- Three arms reach forward from a rear beam, under a 2 mm shelf, and hold up laser tubes and mirrors whose beams must stay aligned.
- Datum: machine middle (x), front face (y), floor (z).
- Beam: 40 wide, y = 1748.5 to 1788.5, top at z = 878. Shelf underside: z = 918. A wall's rear face lies at y = 1519. The shelf's front edge is folded down against it, 2 thick with an inner radius of 3; a like fold at the rear has its inner face at y = 1786.5.
- Arm centres: x = -530, 420 and -1082.
- At the first two, a tube mount takes two M5 screws from above, 12 left of centre, at y = 1571 and 1665. Two tube feet, each 40 wide, stand side by side with their centres 22 either side of the arm's.
- At the third, a mirror base takes M5 screws at (-1105, 1600) and (-1059, 1740).
- Load: about 80 N on an arm, up to 130 in front of the beam.
- 900 a year.

The arm has to fill 40 mm between beam and shelf and support two feet side by side. An 80 x 40 x 3 tube in S235, laid flat, does both. It is sawn to 256 mm, from y = 1524 to 1780, which leaves 5 mm to the wall, 3 mm to the shelf's front fold and 31.5 mm of seat on the beam. The fold's inner radius ends at y = 1524, so the arm can't reach further forward.

As a cantilever, 80 N at 130 mm bends it by FL³/3EI, less than 0.01 mm, so the arm itself won't disturb a beam.

The screws come from above into a closed tube, where no nut can be held. Countersunk M5 rivet nuts in 7.1 mm holes give the threads and lie flush under the shelf. I drill both patterns, four holes in all, into every arm. Each place uses two, and one part serves all three. It is welded in and then powder-coated.

The model, in build123d:

```python
"""Bench arm. Its x is the machine's y, counted from y = 1652; its y points to the machine's left from the arm's centre; its z = 0 is the beam's top, at 878."""

from build123d import *

UP = (0, 0, 1)
DOWN = (0, 0, -1)
RIGHT = (1, 0, 0)
BACK = (0, 1, 0)
SIDES = (1, -1)  # right, left
ON = (Align.CENTER, Align.CENTER, Align.MIN)
CLINCH = {3: (4.2, 6.3, 1.5), 4: (5.4, 7.9, 2), 5: (6.4, 8.7, 2), 6: (8.7, 11, 4)}  # nuts for sheet: hole, body, height
RIVET_NUT, RIVET_SINK = {4: (6.1, 9.5, 4.5), 5: (7.1, 11, 5.5)}, 1  # nuts for tube: hole, length once set, thread; depth of the countersink
CLINCH_HOLE, RIVET_HOLE = ({m: size[0] for m, size in nut.items()} for nut in (CLINCH, RIVET_NUT))
TUBE = 40
TUBE_Y = (1618, 1722)
BASE_SCREWS = [(-1105, 1600), (-1059, 1740)]
LASER_L = 1650
LASER_X = -880
LASER_SUPPORT = 350
SADDLE_SCREW = 47
SADDLE_X = (LASER_X + LASER_SUPPORT, LASER_X + LASER_L - LASER_SUPPORT)
FOOT_OFF = 22
FOOT_HOLE = 10
ARM_W, ARM_Y, ARM_X = 80, (1524, 1780), (*SADDLE_X, -1082)


def at(x=0, y=0, z=0, up=UP, across=None):
    """A place whose z points along up and whose x points along across."""
    return Location(Plane((x, y, z), x_dir=across or (RIGHT if abs(up[0]) < 0.5 else BACK), z_dir=up))


def row(count, pitch):
    return [(k - (count - 1) / 2) * pitch for k in range(count)]


def rounds(points, d, length, way=UP, mode=Mode.ADD):
    """Cylinders that start at points and run along way."""
    with Locations(*[at(*p, up=way) for p in points]):
        Cylinder(d / 2, length, align=ON, mode=mode)


def bores(points, d, depth, way=DOWN):
    rounds(points, d, depth, way, Mode.SUBTRACT)


def rivet_holes(points, m, wall, way=DOWN):
    """Countersunk, so that the rivet nuts lie flush."""
    bores(points, RIVET_HOLE[m], wall, way)
    with Locations(*[at(*p, up=way) for p in points]):
        Cone(RIVET_HOLE[m] / 2 + RIVET_SINK, RIVET_HOLE[m] / 2, RIVET_SINK, align=ON, mode=Mode.SUBTRACT)


def steel_tube(length, w=TUBE, h=TUBE, wall=2):
    """Box section along x, standing on z = 0."""
    with BuildPart() as tube:
        with BuildSketch(Plane.YZ):
            with Locations((0, h / 2)):
                RectangleRounded(w, h, 2 * wall)
                RectangleRounded(w - 2 * wall, h - 2 * wall, wall, mode=Mode.SUBTRACT)
        extrude(amount=length / 2, both=True)
    return tube.part


def foot_screws(k):
    """x and y of the screws that hold the feet of the front or rear tube."""
    return [(x - SIDES[k] * (FOOT_OFF - FOOT_HOLE), TUBE_Y[k] + v) for x in SADDLE_X for v in row(2, 2 * SADDLE_SCREW)]


ARM_MID = sum(ARM_Y) / 2

with BuildPart() as arm:
    add(steel_tube(ARM_Y[1] - ARM_Y[0], ARM_W, wall=3))
    nuts = [(y, ARM_X[0] - x) for x, y in foot_screws(0)[:2]] + [(y, ARM_X[2] - x) for x, y in BASE_SCREWS]
    rivet_holes([(y - ARM_MID, v, TUBE) for y, v in nuts], 5, 3)

result = arm.part
```
